On a robot's elbow, this open tray carries a 2.3 kg wire drive, 158 mm tall, and the circuit board beside it, under a lift-off cover 188 mm long, and 128 wide and 165 high inside. From the middle of its floor's underside (x across, y to the rear), the drive's four M6 screws pass into the elbow at x -36 and 24, y -77 and -2; the wire runs lengthwise at x -36, 128 mm up, through an M12 fitting at each end; the 74 x 60 mm board is centred at (19, 52) on M3 standoffs. The supply lead enters at the rear at x 30, 60 mm up, and the leads to the head leave by the -x side at y 72, 34 mm up, and must stay put when the cover comes off; 200 a year, in welding fume.

Wire and leads have to stay in place when the cover lifts, so every fitting belongs in the tray. One piece of 2 mm DC01 does this, laser-cut and bent up on four sides, then powder-coated. No tool is needed beyond the press brake's own, but the second end wall takes a tall, slim punch: as that wall reaches 90 degrees, the top of the first leans to within 12 mm of the punch's middle, 242 mm above its tip.

The end walls rise to full height, because the wire passes 128 mm up. The long sides stay low, to leave the drive open to the hand: 24 mm on one side, and 72 on the other, where the gland for the head's leads sits 34 mm up.

The M6 screws clamp drive, floor and elbow together, so the thin floor carries no bending from the drive. The fittings share one hole size, 12.5 mm. Two more such holes in the front are blanked. Four 4.2 mm holes take clinched standoffs for the board. Two clinch nuts in each long side, 9 mm below its edge, hold the cover, as 2 mm sheet is too thin for a good M4 thread.

The part in build123d (millimetres):

```python
"""Feeder tray."""

import math
from typing import NamedTuple
from build123d import *

X, Y, Z = Vector(1, 0, 0), Vector(0, 1, 0), Vector(0, 0, 1)
CUT = Mode.SUBTRACT
PITCH = {3: 0.5, 4: 0.7, 5: 0.8, 6: 1, 8: 1.25, 10: 1.5, 12: 1.75, 16: 2}
CLEAR = {3: 3.4, 4: 4.5, 5: 5.5, 6: 6.6, 8: 9, 10: 11, 12: 13, 16: 18}


def facing(way, x=0, y=0, z=0):
    """A plane at (x, y, z) that looks along way."""
    return Plane((x, y, z), x_dir=Y if abs(way.X) > 0.9 else X, z_dir=way)


def grid(width, height, u=0, v=0):
    return [(u + i * width / 2, v + j * height / 2) for i, j in ((1, 1), (-1, 1), (-1, -1), (1, -1))]


def turned(profile, on=Plane.XY):
    """A solid of revolution about the plane's normal, from a closed outline of (diameter, height)."""
    corners = [p for k, p in enumerate(profile) if p != profile[k - 1]]
    return Solid.revolve(Face(Wire.make_polygon([(d / 2, 0, h) for d, h in corners])), 360, Axis.Z).transform_shape(on.reverse_transform)


def outline(corners):
    """A face from corners (u, v) or (u, v, radius)."""
    face = Face(Wire.make_polygon([c[:2] for c in corners]))
    for u, v, r in (c for c in corners if len(c) > 2):
        face = face.fillet_2d(r, [face.vertices().sort_by_distance((u, v, 0))[0]])
    return face if face.normal_at().Z > 0 else -face


def prism(face, low, high, on=Plane.XY):
    return Solid.extrude(on.offset(low) * face, on.z_dir * (high - low))


class Holes(NamedTuple):
    """Holes of one size. kind: drill, ream or tap. `sink` is a counterbore (diameter, depth), `top` what stands above the plane, `spare` what is drilled beyond a reamer,
    and `point` the depth of the drill's cone where the floor keeps it."""
    name: str
    on: Plane
    spots: list
    d: float
    depth: float
    kind: str = "drill"
    through: bool = False
    sink: tuple = (0, 0)
    top: float = 0
    fine: float = 0
    spare: float = 1
    point: float = 0

    @property
    def pitch(self):
        return self.fine or PITCH[self.d]

    def cutters(self):
        d, deep, (wide, sunk) = self.d, self.depth + self.through, self.sink
        end = [(0, -deep - self.point), (d, -deep)]
        if self.kind != "drill" and self.spare and not self.through:
            core, deeper = (d - self.pitch, deep + 3 * self.pitch) if self.kind == "tap" else (d - 0.2, deep + self.spare)
            end = [(0, -deeper), (core, -deeper), (core, -deep), (d, -deep)]
        mouth = [(d, -sunk), (wide, -sunk)] if wide else []
        one = turned([*end, *mouth, (wide or d, self.top + 0.5), (0, self.top + 0.5)])
        return [one.moved(place) for place in self.places()]

    def places(self, height=0):
        return [self.on.location * Pos(u, v, height) for u, v in self.spots]

    def heads(self):
        """Where the heads of the screws in these holes bear."""
        return self.places(-self.sink[1])

    def threads(self):
        return [{"male": False, "d": self.d, "pitch": self.pitch, "from": a.position, "to": b.position} for a, b in zip(self.places(), self.places(-self.depth))]


def machine(*features):
    """Cuts features out of the piece that is being built."""
    for feature in features:
        add(feature.cutters(), mode=CUT)


class Bend(NamedTuple):
    """A bend along the line a to b, in the middle of its allowance. What lies left of the line folds up by angle."""
    a: tuple
    b: tuple
    angle: float
    radius: float


def k_factor(radius, t):
    return 0.38 if radius <= t else 0.43 if radius <= 3 * t else 0.5


def allowance(angle, radius, t):
    return math.radians(abs(angle)) * (radius + k_factor(radius, t) * t)


class Sheet(NamedTuple):
    """A piece cut from sheet: its blank, thickness, bends (outermost first), and what is drilled or milled afterwards."""
    blank: Face
    t: float
    bends: list = []
    features: list = []

    def solids(self):
        rest, done = self.blank, []
        for a, b, angle, radius in self.bends:
            line = Plane(Vector(a), x_dir=Vector(b) - Vector(a), z_dir=Z)
            half = allowance(angle, radius, self.t) / 2
            band = lambda low, high: rest & (line * outline(grid(9000, high - low, 0, (low + high) / 2)))
            axis = Axis(line.from_local_coords((0, -half, radius + self.t if angle > 0 else -radius)), line.x_dir * math.copysign(1, angle))
            turn = lambda solid: solid.moved(Pos(line.y_dir * -2 * half)).rotate(axis, abs(angle))
            done = [(p, turn(s) if line.to_local_coords(p).Y > half else s) for p, s in done]
            done += [(line.origin, turn(prism(f, 0, self.t))) for f in band(half, 3000).faces()]
            for zone in band(-half, half).faces():
                span = line.to_local_coords(zone).bounding_box()
                edge = Face(Wire.make_polygon([line.from_local_coords((u, -half, w)) for u, w in grid(span.size.X, self.t, span.center().X, self.t / 2)]))
                done.append((line.origin, Solid.revolve(edge, abs(angle), axis)))
            rest = band(-3000, -half).faces()[0]
        return [prism(rest, 0, self.t), *(s for _, s in done)]


def disc(d, u=0, v=0):
    return Face(Wire.make_circle(d / 2, Plane((u, v, 0))))


def pierced(face, *holes):
    """A blank less its holes; each is a face, or (diameter, spots)."""
    return face.cut(*[f for h in holes for f in ([disc(h[0], *p) for p in h[1]] if isinstance(h, tuple) else [h])]).faces()[0]


def top(t):
    """The upper face of a plate."""
    return Plane.XY.offset(t)


FEEDER_SCREWS = [(x, y) for x in (-30, 30) for y in (-215, -140)]
FEEDER, FEEDER_AT = (128, 184, 165), (6, -138)
TRAY_T = 2
TRAY_SIDES = {1: 24, -1: 72}  # the far side is higher, and the cover's leg there shorter
WIRE_AT, WIRE_BUSH = (-36, 128), 12.5
FEEDER_FEET = [(x - FEEDER_AT[0], y - FEEDER_AT[1]) for x, y in FEEDER_SCREWS]
FEEDER_BOARD, FEEDER_BOARD_AT = (74, 60), (19, 52)
FEEDER_BOARD_SPOTS = grid(FEEDER_BOARD[0] - 8, FEEDER_BOARD[1] - 8)
FEEDER_BOARD_HOLES = Holes("clinch standoffs", top(TRAY_T), [(u + FEEDER_BOARD_AT[0], v + FEEDER_BOARD_AT[1]) for u, v in FEEDER_BOARD_SPOTS], 4.2, TRAY_T, through=True)
CASE_SCREW_AT, CASE_SCREW_DOWN = 60, 9
CASE_SCREWS = [Holes("clinch nuts", facing(X * s, s * FEEDER[0] / 2, 0, side - CASE_SCREW_DOWN), [(-CASE_SCREW_AT, 0), (CASE_SCREW_AT, 0)], 5.4, TRAY_T, through=True) for s, side in TRAY_SIDES.items()]
SIGNAL_AT = (30, 60)
SPARE_AT = (-40, 32)
PULLER_LEAD_AT = (72, 34)  # in the far side


def tray_sheet():
    bend = allowance(90, TRAY_T, TRAY_T)
    a, b = FEEDER[0] / 2 - 2 * TRAY_T, FEEDER[1] / 2 - 2 * TRAY_T
    up = lambda z: bend + z - 2 * TRAY_T
    quarter = lambda side: [(a + up(side), b - 3, 3), (a - 3, b - 3), (a - 3, b + up(25)), (FEEDER[0] / 2 - 0.2, b + up(25)), (FEEDER[0] / 2 - 0.2, b + up(FEEDER[2] - 0.2), 4)]
    corners = [(i * u, j * v, *r) for i, j in ((1, 1), (-1, 1), (-1, -1), (1, -1)) for u, v, *r in quarter(TRAY_SIDES[i])[::i * j]]
    blank = pierced(outline(corners), (CLEAR[6], FEEDER_FEET), (WIRE_BUSH, [(u, s * (b + up(z))) for u, z in (WIRE_AT, SIGNAL_AT) for s in (1, -1)]),
                    (WIRE_BUSH, [(-a - up(PULLER_LEAD_AT[1]), PULLER_LEAD_AT[0]), (SPARE_AT[0], -b - up(SPARE_AT[1]))]))
    bends = [Bend((-s * a, s * (b + bend / 2)), (s * a, s * (b + bend / 2)), 90, TRAY_T) for s in (1, -1)] + [Bend((s * (a + bend / 2), s * b), (s * (a + bend / 2), -s * b), 90, TRAY_T) for s in (1, -1)]
    return Sheet(blank, TRAY_T, bends, [FEEDER_BOARD_HOLES, *CASE_SCREWS])


sheet = tray_sheet()

with BuildPart() as part:
    add(sheet.solids())
    machine(*sheet.features)

result = part.part
```
